- Counter top of a classroom drawer cabinet; 300 a year.
- With a 12 mm wide strip glued round all four edges, it must finish at 1,578 x 430 mm.
- Datum: the middle of its underside. Three upright walls, with upper edges 16 mm thick, stand under it at 0 and ±390 mm along its length. They rise 6 mm above the underside.
- At each end a tongue 5 mm thick also rises 6 mm. It lies between 772 and 777 mm from the middle.
- The walls run from front to back. Rails 25 mm wide support the long edges.
- An adult may sit anywhere on it: 750 N.
- Dry heated air in winter, damp in summer; models, books and wet cloths on top.

The edge strips leave a panel of 1,554 x 406 mm. A solid board that wide would swell and shrink by several millimetres and strain its glued joints, so it is fir plywood, varnished.

A sitter midway between two walls, 374 mm apart at their edges, gives 750 x 0.374/4 = 70 N m. At 12 mm thick and 406 mm wide that is 7 MPa, which plywood bears easily.

Five housings are routed from below, 6 mm deep to take the walls. That is half the thickness, and the weakened strips lie directly over their supports. They are 16.2 mm wide, with 0.2 mm for glue and fit. The outer two run off the ends of the panel and leave rebates about 5 mm wide for the end tongues, which the edge strips then hide. All housings run right across, so the cutter needs no stops.

CAD program (CadQuery, mm):

```python
"""Top."""

import cadquery as cq

DEPTH = 430
COLUMNS, COLUMN_PITCH = 4, 390
WALL_T = 18
TOP_T, LIPPING_W = 12, 12
FIT = 0.2
HOUSING = 6
WALL_EDGE = 16
CASE_L = COLUMNS * COLUMN_PITCH + WALL_T
TOP_W, TOP_L = DEPTH - 2 * LIPPING_W, CASE_L - 2 * LIPPING_W
WALL_Y = [(k - COLUMNS / 2) * COLUMN_PITCH for k in range(COLUMNS + 1)]

# housings for ends and partitions
housings = (
    cq.Workplane("XY")
    .pushPoints([(0, y) for y in WALL_Y])
    .rect(DEPTH, WALL_EDGE + FIT)
    .extrude(HOUSING)
)

top = (
    cq.Workplane("XY")
    .box(TOP_W, TOP_L, TOP_T, centered=(True, True, False))
    .cut(housings)
)

result = top
```
